- Leads spray liquid from a duct at the side of an atomiser's housing to the middle of a spinning disc below.
- Datum: the housing's underside, z = 0, on the spindle's axis; z up.
- Housing: PA6-GF30. Its underside is a circle of 23 mm radius with a lobe 14.7 mm wide that reaches to x = −40.4. The duct opens in the lobe, from x = −38.4 to −23.
- A fixed tube round the spindle, 12 mm across at its root, hangs down to z = −13 and must stay dry inside.
- Two screw heads at y = ±12.5 hang 2.2 mm below the housing.
- Disc: hub top at z = −15, about 10 mm across; rim at z = −21, 62 mm across; 10,000 rpm.
- Flow: up to 3.5 L/min of farm chemicals, at low pressure.
- 8,000 a year. The joint is never opened.

The cap is a shallow covered channel, and since the joint never opens I weld it. That calls for the housing's own material, PA6-GF30, injection-moulded and joined by ultrasonic welding. The housing's underside is flat, and against it a flat rim would give the weld no point at which to start melting. So the rim carries a pointed ridge along its middle, all round, 0.6 mm high and 0.7 mm wide at its foot. It stands above z = 0 and melts away into the joint.

Its outline repeats the housing's circle and lobe, so the edges meet all round. Walls and floor are 2 mm thick. The chamber inside is 8 mm deep, which clears the 2.2 mm screw heads and lets liquid spread from the duct to the centre.

There it leaves through a short spout, 22 mm outside and 18 mm inside, round the fixed tube. The ring between them is about 3.5 mm wide and has some 154 mm² of area. At 3.5 L/min the liquid falls through at under 0.4 m/s, so it drops onto the disc instead of jetting at it.

The spout ends at z = −11, 4 mm above the turning hub. If it were 3 mm longer, it would end 1 mm below the fixed tube, so the tube's open mouth would lie inside the stream and could draw liquid in, though it must stay dry. As it is, the tube stands 2 mm out of the spout, and the liquid leaves the spout above the tube's mouth. All walls are drafted, so the part leaves a plain two-part mould.

CAD program (FreeCAD, mm):

```python
"""Feed cap. Leads the liquid from the duct round the isolating tube onto the disc; z = 0 is welded to the shell."""

import math

import FreeCAD as App
import Part
from FreeCAD import Vector

SHELL_R = 24
DUCT_X = -33
FEED_H = 10
RIDGE_H = 0.6  # of the ridge on the rim, where the weld starts to melt

Z = Vector(0, 0, 1)


def disc(diameter, depth, draft, z=0):
    """Extrudes a disc from level z, narrowing by the draft."""
    radius = diameter / 2
    end_radius = radius - abs(depth) * math.tan(math.radians(draft))
    return Part.makeCone(radius, end_radius, abs(depth), Vector(0, 0, z), Vector(0, 0, depth))


def keyhole(inset, depth, draft, z=0):
    """The atomiser's section: the motor's bay with the liquid's duct beside it.

    Extruded from level z, narrowing by the draft.
    """
    bay_r = SHELL_R - inset
    duct_y = 16.6 / 2 - inset
    corner_r = 7 - inset
    corner_x = DUCT_X + 5.7 - 28 / 2 + inset + corner_r
    corner_y = duct_y - corner_r
    notch_x = -math.sqrt(bay_r**2 - duct_y**2)
    notch_angle = math.degrees(math.asin(duct_y / bay_r))
    narrowing = abs(depth) * math.tan(math.radians(draft))

    # centre, radius at level z, start angle and sweep of each arc;
    # the notches between bay and duct are sharp at level z and open into cones
    arcs = [
        (Vector(notch_x, duct_y, z), 0, 180 - notch_angle, notch_angle - 90),
        (Vector(corner_x, corner_y, z), corner_r, 90, 90),
        (Vector(corner_x, -corner_y, z), corner_r, 180, 90),
        (Vector(notch_x, -duct_y, z), 0, 270, notch_angle - 90),
        (Vector(0, 0, z), bay_r, 180 + notch_angle, 360 - 2 * notch_angle),
    ]

    def slant(centre, radius, angle):
        a = math.radians(angle)
        outward = Vector(math.cos(a), math.sin(a), 0)
        return (
            centre + outward * radius,
            centre + outward * (radius - narrowing) + Vector(0, 0, depth),
        )

    sides, start_edges, end_edges = [], [], []
    for i, (centre, radius, angle, sweep) in enumerate(arcs):
        p, q = slant(centre, radius, angle)
        if 0 < i < 4:  # a straight side of the duct leads to this arc
            last_centre, last_radius, last_angle, last_sweep = arcs[i - 1]
            p0, q0 = slant(last_centre, last_radius, last_angle + last_sweep)
            sides.append(Part.Face(Part.makePolygon([p0, p, q, q0, p0])))
            start_edges.append(Part.makeLine(p0, p))
            end_edges.append(Part.makeLine(q0, q))
        sides.append(Part.makeLine(p, q).revolve(centre, Z, sweep))
        if radius:
            start_edges.append(Part.Vertex(p).revolve(centre, Z, sweep))
        end_edges.append(Part.Vertex(q).revolve(centre, Z, sweep))

    ends = [Part.Face(Part.Wire(start_edges)), Part.Face(Part.Wire(end_edges))]
    shell = Part.makeShell(sides + ends)
    shell.sewShape()
    return Part.makeSolid(shell)


cap = keyhole(1, -FEED_H, 4)
cap = cap.fuse(keyhole(1.65, RIDGE_H, 28))
cap = cap.cut(keyhole(2.03, -RIDGE_H, 28, RIDGE_H))
cap = cap.fuse(disc(22, -1, 3, -FEED_H))  # ends above the mouth of the isolating tube
cap = cap.cut(keyhole(3, 2 - FEED_H, 4))
cap = cap.cut(disc(18, -7, 2, 3 - FEED_H))

result = cap.removeSplitter()
Part.show(result)
```
